- Last gear of a cleaning robot's wheel drive; it also carries the wheel.
- Datum: the gear case's face toward the wheel, on the axle. Plus is into the case, minus toward the wheel.
- Driving pinion: 12 teeth, module 0.8, shift +0.3, 24 mm away, toothed from 3.3 to 9.3 mm. The reduction is 4:1.
- The gear beside that pinion covers 9.3 to 13.3 mm and comes within 9.2 mm of the axle.
- Bush: 8 mm bore from −2 to 6 mm, in a boss 15.4 mm across that ends at 6 mm.
- Cover: a 6.4 mm hole from 14 to 16 mm.
- Wheel: 6.3 mm hexagonal socket from −2.15 to −9.8 mm, held by a 2.9 mm tapping screw from its far side.
- Loads: 0.8 N·m at the peak; 36 N across the wheel at −10 mm.
- 120,000 a year.

Gear and shaft are moulded as one in acetal, which saves a steel axle and the joint that would have to pass 0.8 N·m.

The 4:1 ratio gives 48 teeth of module 0.8. They lie from 3.3 to 8.8 mm, just short of the neighbouring gear. The bush's boss stands in the same space, so the gear is hollowed to 32.4 mm across and its teeth run round the boss. A 2 mm web joins them to the shaft.

The journal in the bush tapers by its draft from 7.95 to 7.8 mm, and a 6.3 mm one in the cover steadies the far end. A 6.2 mm hexagon drives the wheel. At its root the load bends it with 36 × 7.85 = 283 N·mm, or about 12 MPa, and the torque adds about 18 MPa in shear.

A 3.8 mm bore from the cover's end keeps the thick shaft from sinking as it cools. It stops 1.8 mm short of the screw's pilot, which leaves solid plastic just inside the bush's end.

The model, in CadQuery:

```python
"""Axle gear."""

import math
import cadquery as cq

WALL = 2
DRAFT = 0.5
RUN = 0.1  # a journal is this much smaller than its bore
PILOT = 2.3
AXLE_WHEEL = (0.8, 48, -0.3)
PRESSURE_ANGLE, THINNING = 20, 0.08  # each tooth is thinned by this share of its module
CASE_DEPTH = 14
GEAR_FOOT, GEAR_TOP = 3, 13.8


def sin(angle):
    return math.sin(math.radians(angle))


def cos(angle):
    return math.cos(math.radians(angle))


def tan(angle):
    return math.tan(math.radians(angle))


def polar(radius, angle):
    return radius * cos(angle), radius * sin(angle)


def teeth(gear, z0, z1):
    """Involute teeth. A pinion has a tooth on its x axis, a wheel a gap."""
    module, count, shift = gear
    pitch = module * count / 2
    base, tip, root = pitch * cos(PRESSURE_ANGLE), pitch + module * (1 + shift), pitch - module * (1.25 - shift)
    start = max(base, root)
    middle_r = (start + tip) / 2

    def involute(angle):
        return math.tan(angle) - angle

    def half(r):
        thick = (math.pi / 2 + 2 * shift * tan(PRESSURE_ANGLE) - THINNING) / count
        return math.degrees(thick + involute(math.radians(PRESSURE_ANGLE)) - involute(math.acos(min(base / r, 1))))

    step = 360 / count
    first = step * (shift < 0) / 2
    outline = cq.Workplane("XY", origin=(0, 0, z0)).moveTo(*polar(start, first - half(start)))
    for k in range(count):
        middle = first + step * k
        outline = (
            outline
            .threePointArc(polar(middle_r, middle - half(middle_r)), polar(tip, middle - half(tip)))
            .lineTo(*polar(tip, middle + half(tip)))
            .threePointArc(polar(middle_r, middle + half(middle_r)), polar(start, middle + half(start)))
            .threePointArc(polar(root - 0.1 * module, middle + step / 2), polar(start, middle + step - half(start)))
        )
    return outline.close().extrude(z1 - z0)


def turned(*profile):
    """A profile of (radius, height) revolved about the upright axis."""
    return cq.Workplane("XZ").polyline(profile).close().revolve(360, (0, 0, 0), (0, 1, 0))


def post(d, z0, z1, lead=0, draft=DRAFT):
    """A round post from z0 to z1, with a lead-in at the tip."""
    tip, way = d / 2 - abs(z1 - z0) * tan(draft), math.copysign(lead, z1 - z0)
    end = [(tip, z1 - way), (tip - lead, z1)] if lead else [(tip, z1)]
    return turned((0, z0), (d / 2, z0), *end, (0, z1))


def bore(d, z0, z1, lead=0.3, draft=DRAFT):
    """The tool for a round hole from its mouth at z0, which has a lead-in, to z1."""
    tip, way = d / 2 - abs(z1 - z0) * tan(draft), math.copysign(lead, z1 - z0)
    mouth = [(d / 2 + lead, z0), (d / 2, z0 + way)] if lead else [(d / 2, z0)]
    return turned((0, z0), *mouth, (tip, z1), (0, z1))


hexagon = (
    cq.Workplane(cq.Plane(origin=(0, 0, -2.15), xDir=(1, 0, 0), normal=(0, 0, -1)))
    .polygon(6, 6.2 / cos(30))
    .extrude(9.8 - 2.15, taper=DRAFT)
)

gear = (
    teeth(AXLE_WHEEL, GEAR_FOOT + 0.3, 8.8)
    .cut(bore(32.4, GEAR_FOOT + 0.3, 6.8, 0))
    .union(post(11, 6.8, 6.15))
    .union(post(8 - RUN / 2, 6.15, -2.15, 0.3))  # runs in the 8 x 12 bush
    .union(hexagon)
    .union(post(8.4, 8.8, GEAR_TOP))
    .union(post(6.4 - RUN, GEAR_TOP, CASE_DEPTH + WALL, 0.3, 0))
    .cut(bore(3.8, CASE_DEPTH + WALL, 0, 0))
    .cut(bore(PILOT, -9.8, -1.8))
)

result = gear
```
